- Needed: 300 a year, one for each probe positioner.
- Job: bring a thin coaxial lead into the side of a small brass holder, anchor it there, and connect its screen to the holder all round. The signal core passes through, insulated.
- Holder: a flat 6.4 mm wide and 8 mm long, with a 3.6 mm port at its middle. Taking the flat as datum, the wall is 1.3 mm thick at the port's axis. Behind it lies a cavity with the bare signal conductor, which must stay clear.
- Lead: RG174, square to the flat. Polyethylene dielectric about 1.5 mm across, braid 0.15 mm thick, jacket 2.5 mm across. It is fitted after this part is on the holder.
- Loads: the lead's weight and tugs by hand; no figure is set.
- Surroundings: room air at 15 to 35 °C, wiped with isopropanol.

Heat is the main concern, because polyethylene softens if the braid is soldered. So the ferrule is soldered to the holder first, and the braid is crimped on cold.

I turn it from brass C360 in one piece and nickel plate it. A 3.55 mm spigot leaves 0.05 mm in the port for solder. It is 1.2 mm long, so it stops 0.1 mm short of the cavity. The 5 mm body seats on the flat around the port.

The outer barrel slides between dielectric and braid: 1.6 mm bore, 2.3 mm outside, 4 mm long. Its 0.35 mm wall backs the braid under a bought copper sleeve. With the braid on, it measures 2.3 + 2 × 0.15 = 2.6 mm, the bore of the sleeve once closed to 3.25 mm across flats.

The body is 6 mm long. Its 0.6 mm chamfer leaves a 3.8 mm end face, enough for the sleeve's 3.75 mm corners to stop against.

The part in CadQuery (millimetres):

```python
"""Ferrule."""

import cadquery as cq

PORT_D = 3.6
SOLDER_PLAY = 0.05
FERRULE_D, FERRULE_L, FERRULE_CHAMFER, FERRULE_SPIGOT = 5, 6, 0.6, 1.2
BARREL_D, BARREL_L, FERRULE_BORE = 2.3, 4, 1.6  # goes between the dielectric and the braid of RG174

ferrule = (
    cq.Workplane("XY")
    .circle(FERRULE_D / 2)
    .extrude(FERRULE_L)
    .faces(">Z")
    .edges()
    .chamfer(FERRULE_CHAMFER)
    .faces(">Z")
    .workplane()
    .circle(BARREL_D / 2)
    .extrude(BARREL_L)
    .faces("<Z")
    .workplane()
    .circle((PORT_D - SOLDER_PLAY) / 2)
    .extrude(FERRULE_SPIGOT)
    .faces("<Z")
    .workplane()
    .hole(FERRULE_BORE)
)

result = ferrule
```
